- This part closes the cable channel in the outer face of a camera's left cheek, as seen from the front, and gives the cable room to bend at the tilt axis.
- Datum: tilt axis on the cheek's outer face; y back, z up, in mm.
- Cheek: y -12.5 to 13.5, widening to 17.5 at the back above z = 66; rounded below the axis to z = -13; top at z = 82.
- Channel: 6 wide and 6 deep, from (3.5, 82) down to the axis. There the 5 mm cable turns inward through a bore. Its bend bows 3 mm out of the cheek's face between the axis and about z = 30.
- Threads in the cheek: M2.5 at (-6, 58), (9.5, 58), (-6.5, 16) and (7.5, 16).
- Room: at most 12 mm outward, where the wall of a sewer channel may stand. At the top front corner only 3 mm: there the head of an M3 screw hangs under the top plate, from z = 82 down to 79 and back to y = -10.6.
- Load: scrapes against concrete; hosed down.
- 300 a year.

Most of the cover only has to keep grit and knocks off the cable, so it is a 1.5 mm plate. It follows the cheek's outline half a millimetre inside the edge, so it does not catch. Its top front corner lies between the cheek and the head of the M3 screw, with 1.5 mm to spare, so the cover is laid on 4 mm low and slid up.

At the pivot the cable bows out by 3 mm. There a boss, 4.5 mm thick, rises up to z = 35. A groove 6 mm wide and 3.2 mm deep inside it takes the bow and leaves 1.3 mm of metal over the cable. The boss uses less than half of the 12 mm of room, and its rim is chamfered by 0.8 mm to slide along concrete.

Two screws fall in the boss. Their heads sit in 5.2 mm recesses down to the same 1.5 mm seat as the upper pair, so all four screws are alike and the lower heads are sheltered.

The groove and the boss lie on opposite faces. The cover is therefore milled from 6061 flat bar in two set-ups, then anodised black.

CAD program (OpenSCAD, mm):

```openscad
// Wire cover. Origin on the tilt axis, in the face that lies on the cheek.

$fn = 96;
eps = 0.01;

CLEAR = 2.9;  // M2.5, ISO 273 medium
AXIS_Z = 106;
PLATE_Z = 188;
CHEEK_R = 13;
CHEEK_Y = 0.5;
CHEEK_H = PLATE_Z - AXIS_Z;
CHEEK_HEEL = 17.5;
CHEEK_FLARE = [56, 66];
FLARE_R = 12;
CHANNEL_W = 6;
CHANNEL_Y = 3.5;
// the wire cover, and its boss over the pivot
COVER_T = 1.5;
BOSS_T = 4.5;
BOSS_TOP = 35;
BOSS_EDGE = 0.8;
BOSS_CORNER = 6;
// the groove in the boss, in which the cable bends
BOW_D = 3.2;
BOW_TOP = 29;
BOSS_SINK = 5.2;
WIRE_COVER_SCREWS = [[-6, 58], [9.5, 58], [-6.5, 16], [7.5, 16]];

// Points on an arc from angle a to angle b, in n steps.
function arc(centre, r, a, b, n) =
    [for (i = [0:n]) let (t = a + (b - a) * i / n) centre + r * [cos(t), sin(t)]];

module cheek_outline(inset = 0) {
    r = CHEEK_R - inset;
    front = CHEEK_Y - r;
    back = CHEEK_Y + r;
    heel = CHEEK_HEEL - inset;
    top = CHEEK_H - inset;
    flare = atan2(heel - back, CHEEK_FLARE[1] - CHEEK_FLARE[0]);
    run = FLARE_R * tan(flare / 2);
    polygon(concat(
        [[front, top]],
        arc([CHEEK_Y, 0], r, 180, 360, $fn / 2),
        arc([back + FLARE_R, CHEEK_FLARE[0] - run], FLARE_R, 180, 180 - flare, 8),
        arc([heel - FLARE_R, CHEEK_FLARE[1] + run], FLARE_R, -flare, 0, 8),
        [[heel, top]]
    ));
}

module channel(top) {
    hull()
        for (p = [[0, 0], [CHANNEL_Y * top / CHEEK_H, top]])
            translate(p) circle(d = CHANNEL_W);
}

module cover_boss(inset = 0) {
    r = CHEEK_R - 0.5;
    hull() {
        translate([CHEEK_Y, 0]) circle(r - inset);
        for (side = [-1, 1])
            translate([CHEEK_Y + side * (r - BOSS_CORNER), BOSS_TOP - BOSS_CORNER])
                circle(BOSS_CORNER - inset);
    }
}

// Drawn flat with the cheek's face at z = 0, then stood up to grow towards -x.
mirror([1, 0, 0]) rotate([90, 0, 90])
difference() {
    union() {
        linear_extrude(COVER_T) cheek_outline(0.5);
        hull() {
            linear_extrude(BOSS_T - BOSS_EDGE) cover_boss();
            linear_extrude(BOSS_T) cover_boss(BOSS_EDGE);
        }
    }
    translate([0, 0, -eps]) linear_extrude(BOW_D + eps) channel(BOW_TOP);
    for (p = WIRE_COVER_SCREWS) translate(p) {
        translate([0, 0, -eps]) cylinder(d = CLEAR, h = BOSS_T + 2 * eps);
        translate([0, 0, COVER_T]) cylinder(d = BOSS_SINK, h = BOSS_T - COVER_T + eps);
    }
}
```
